Incoming current enters each pole of a 125 A breaker through this conductor, from a cable lug outside to the fixed contact inside.

Datum: y from the breaker's middle, z from its back, x from the pole's middle.

- Contact tablet, 6 x 8 mm: brazed on, centred at y = 30, its back at z = 10.
- A steel arc runner, 14 wide, is brazed on at the same level from y = 34 to 49.5.
- Cable lug: M8 bolt at y = 75, seat at z = 24. The lug may be 18 wide.
- The case supports the conductor from below and can be shaped to it. A screw can reach it from the back at y = 39.5.
- Arc plates stand above z = 15 from y = 26 to 50, and a baffle reaches y = 52.8. The case's end wall begins at y = 60 and may be notched above z = 20.
- Width between the arc chute's cheeks: 24.8.
- 125 A without end; little heat of its own. 4,000 a year.

The contact sits 14 mm lower than the lug, and the step must fall between the baffle at 52.8 and the wall at 60. A Z-shaped strap does that, with its riser at y = 54 to 57.

It is ETP copper, 18 x 3 mm, stamped and bent with an inside radius of 3 mm. The weakest full-current section is at the fixing hole: (18 - 4) x 3 = 42 mm², or 3 A/mm². Along its 70 mm or so the strap has about 0.023 mΩ and loses some 0.35 W at 125 A.

The foot starts at y = 24, so the contact has copper all round it. An M4 thread at y = 39.5 takes a screw from the back of the case; 3 mm of copper gives four turns. The pad has an 8.4 mm hole and ends at y = 84, 9 mm past the bolt. Silver plating keeps the lug's joint low in resistance.

The model, in CadQuery:

```python
"""Main terminal. A Z: its pad takes an M8 cable lug, its foot the fixed contact."""

import cadquery as cq

M4 = 4

TERMINAL_Y = 75
TERMINAL_TOP = 24
TERMINAL_HOLE = 8.4
MAIN_STRAP_W, MAIN_STRAP_T, MAIN_STRAP_Z, MAIN_STRAP_TOE, MAIN_RISER, MAIN_STRAP_SCREW = 18, 3, 7, 24, 54, 39.5

inside = MAIN_STRAP_T  # bend radii
outside = inside + MAIN_STRAP_T
foot_end = MAIN_RISER - inside
pad_start = MAIN_RISER + outside
pad_end = TERMINAL_Y + 9

terminal = (
    cq.Workplane("YZ")
    # underside, from the toe up to the pad
    .moveTo(MAIN_STRAP_TOE, MAIN_STRAP_Z)
    .lineTo(foot_end, MAIN_STRAP_Z)
    .tangentArcPoint((outside, outside))
    .lineTo(MAIN_RISER + MAIN_STRAP_T, TERMINAL_TOP - outside)
    .tangentArcPoint((inside, inside))
    .lineTo(pad_end, TERMINAL_TOP - MAIN_STRAP_T)
    # upper side, back to the toe
    .lineTo(pad_end, TERMINAL_TOP)
    .lineTo(pad_start, TERMINAL_TOP)
    .tangentArcPoint((-outside, -outside))
    .lineTo(MAIN_RISER, MAIN_STRAP_Z + outside)
    .tangentArcPoint((-inside, -inside))
    .lineTo(MAIN_STRAP_TOE, MAIN_STRAP_Z + MAIN_STRAP_T)
    .close()
    .extrude(MAIN_STRAP_W / 2, both=True)
)

terminal = (
    terminal.copyWorkplane(cq.Workplane("XY", origin=(0, 0, TERMINAL_TOP)))
    .pushPoints([(0, TERMINAL_Y)])
    .hole(TERMINAL_HOLE)
    .pushPoints([(0, MAIN_STRAP_SCREW)])
    .hole(M4)
)

result = terminal
```
